- Closes the top of a channel in which a 10 × 10 wooden bumper stem slides, and acts as the end stop for the stem.
- Datum: deck surface, on the stem's centre line.
- The channel's sides are two pine blocks, each 16 long and 15 wide, centred 12.75 either side of the line. Their tops are 10.5 up. Each has a 1.5 mm pilot hole through its middle.
- A 4.9 mm upright pin on the stem reaches 14 up and strikes the cap's inner edge with up to 10 N, many times a lesson.
- The stem is laid in from above, so the cap must come off again.
- Dry classroom use; 60 a year.

The cap is a plain pine strip, sawn 16 × 40.5 × 4 mm, so it covers both blocks exactly and lines up by eye. Its length, and the grain, run across the channel from block to block.

The thickness comes from the stop. The cap's underside is 10.5 above the deck and the pin ends at 14, so they meet over 3.5 mm of the 4 mm edge. The pin can't ride over it.

Two 3 mm holes, 25.5 apart, take 2.5 × 12 wood screws into the pilot holes. The screws bite 8 mm into each block and share the 10 N. Countersinks 5 mm wide keep their heads flush and centre the cap as they pull down.

CAD program (build123d, mm):

```python
"""Guide cap. z = 0 is its underside, 10.5 above the deck; x runs along the stem."""

from build123d import *

UP = (Align.CENTER, Align.CENTER, Align.MIN)
SIDES = (1, -1)  # left, right
POCKET_DEPTH = 1.5
BLOCK_L, BLOCK_W, BLOCK_H = 16, 15, 12  # guide blocks, which stand POCKET_DEPTH deep in the deck
GUIDE_H = BLOCK_H - POCKET_DEPTH  # height and width of the stem's channel
GUIDE_Y = (GUIDE_H + BLOCK_W) / 2
CAP_T = 4
WOOD_SCREW_D = 2.5
WOOD_CLEAR = 3

with BuildPart() as cap:
    Box(BLOCK_L, 2 * GUIDE_Y + BLOCK_W, CAP_T, align=UP)
    with Locations(*[(0, side * GUIDE_Y, CAP_T) for side in SIDES]):
        CounterSinkHole(WOOD_CLEAR / 2, WOOD_SCREW_D, counter_sink_angle=90)

result = cap.part
```
